On the operator's side of a router's headstock we want an opening that can be closed. Behind it sits a home switch, 130 mm below the chuck's axis, which has to be set and sometimes replaced.

All heights are from that axis.
- Two upright steel walls, 15 mm thick, frame the opening; their outer faces are 291 mm apart.
- Their edges have M5 threads at −90 and −250 mm, 276 mm apart along the axis.
- A fixed cover above ends at +21 mm.
- The base plate's top is at −292 mm, with weld beads along the walls' feet.
- The switch's 4 mm cable must get out at the bottom.

No load but knocks; chips and dust outside. 60 a year.

A flat sheet is enough, because the walls' edges already form a frame to screw it to. I use 2 mm DC01, laser-cut and powder-coated: stiff enough across 291 mm to take a knock, and light to hold while the screws go in.

It is 300 mm high and 291 mm wide, flush with the walls' outer faces. Its top is at +20 mm, 1 mm below the fixed cover, so it comes off without disturbing that cover. Its lower edge stops 12 mm above the base. That gap clears the weld beads and lets the 4 mm cable out without a hole or grommet, so the hatch lifts away with no cable threaded through it. The gap does admit some dust, which the sealed switch tolerates.

Four 5.5 mm holes match the M5 threads, and the corners have 2 mm radii.

CAD program (CadQuery, mm):

```python
"""Headstock hatch. The origin lies on the chuck's axis, midway between the walls; y is up, z runs along the axis and the operator stands toward -x."""

import cadquery as cq


def spaced(pitch, count, middle=0):
    return [middle + pitch * (k - (count - 1) / 2) for k in range(count)]


def grid(xs, ys):
    return [(x, y) for x in xs for y in ys]


CLEAR = {5: 5.5, 6: 6.6, 8: 9, 10: 11, 16: 17.5}  # ISO 273, medium
PANEL_T = 2
AXIS_Z = 760
ROTARY_TOP = 450
BASE_T = 18
WALL_T = 15
HEAD_L = 285
HEAD_WALL_W = 192
HEAD_DOWN = AXIS_Z - ROTARY_TOP - BASE_T
HEAD_COVER_YS, HATCH_TOP = (70, -90, -250), 20
CARTRIDGE_D = 156
SPOT_FACE = (CARTRIDGE_D + 2, 3)  # diameter and depth of the round seat milled into each wall's outer face; HEAD_L runs from seat to seat


def over_walls(length):
    return length + 2 * SPOT_FACE[1]


COVER_LIFT = 12  # the hatch's gap above the base plate, for the weld beads and the switch's cable


def cover_holes(half, cover_ys, length):
    return (
        cq.Workplane("YZ", origin=(-half, 0, 0))
        .pushPoints(grid(cover_ys, spaced(over_walls(length) - WALL_T, 2)))
        .circle(CLEAR[5] / 2)
        .extrude(-PANEL_T)
    )


half = HEAD_WALL_W / 2
height = HATCH_TOP + HEAD_DOWN - COVER_LIFT
hatch = (
    cq.Workplane("YZ", origin=(-half, 0, 0))
    .center(HATCH_TOP - height / 2, 0)
    .rect(height, over_walls(HEAD_L))
    .extrude(-PANEL_T)
    .edges("|X")
    .fillet(2)
    .cut(cover_holes(half, HEAD_COVER_YS, HEAD_L))
)

result = hatch
```
